Two robot carriages share one track. If all controls fail, they must meet buffer to buffer before their arms' bases come too close. This part carries one carriage's buffer out ahead of it; the other carriage has the same, in line.

Datum: the front edge of the carriage plate, at the middle of its 25 mm thickness; x forward.
- The buffer seats at x = 945. It is 50 mm across, with an M8 stud 10 mm long.
- The rear end bears on the plate's edge, which is milled 2 mm thinner there from below, and a strap holds it, which is welded to the bar's top face over the first 70 mm and screwed to the plate's top face.
- Load: an 850 kg carriage at 0.5 m/s, 106 J, stopped in 10 mm, so 21 kN along x.
- A guide rail runs 36.5 mm below the datum, a cover's seam straps 32 mm above it.
- Quantity: 100 a year.

This is a long strut that is loaded once in a while, so buckling decides its section, not plain stress. A flat bar of 50 x 25 mm, in S235, sees only 17 MPa at 21 kN.

As a column fixed at one end, with the buffer 981 mm long, its weaker direction buckles at about π² x 210,000 x 65,100 / (4 x 981²) = 35 kN. That leaves a factor of 1.7.

The 25 mm thickness covers the plate's edge, 23 mm there, so the push goes straight into it. It also leaves 24 mm to the rail and 19.5 mm to the cover's straps, while the bar sags only about 0.7 mm under its own weight. The width matches the buffer.

The bar is sawn to length and gets one M8 thread in its front end. Nothing else needs machining.

CAD program (FreeCAD, mm):

```python
"""Buffer bar."""

import math

import FreeCAD as App
import Part
from FreeCAD import Vector

PLATE_T = 25
BAR_L, BAR_W = 945, 50  # under the cover's lip, the bar that meets the other carriage's
PITCH = {3: 0.5, 4: 0.7, 5: 0.8, 6: 1, 8: 1.25, 10: 1.5, 12: 1.75, 16: 2}  # ISO metric coarse
FRONT = Vector(1, 0, 0)


def tap(place, way, m, depth):
    """A blind thread with the rest of its tap drill's hole."""
    core, end = (m - PITCH[m]) / 2, depth + 2.5 * PITCH[m]
    thread = Part.makeCylinder(m / 2, depth, place, -way)
    drill = Part.makeCylinder(core, end - depth, place - way * depth, -way)
    tip = Part.makeCone(core, 0, core / math.tan(math.radians(70)), place - way * end, -way)
    return thread.multiFuse([drill, tip])


def make_buffer_bar():
    bar = Part.makeBox(BAR_L, BAR_W, PLATE_T, Vector(0, -BAR_W / 2, -PLATE_T / 2))
    return bar.cut(tap(Vector(BAR_L, 0, 0), FRONT, 8, 12)).removeSplitter()


result = make_buffer_bar()
Part.show(result)
```
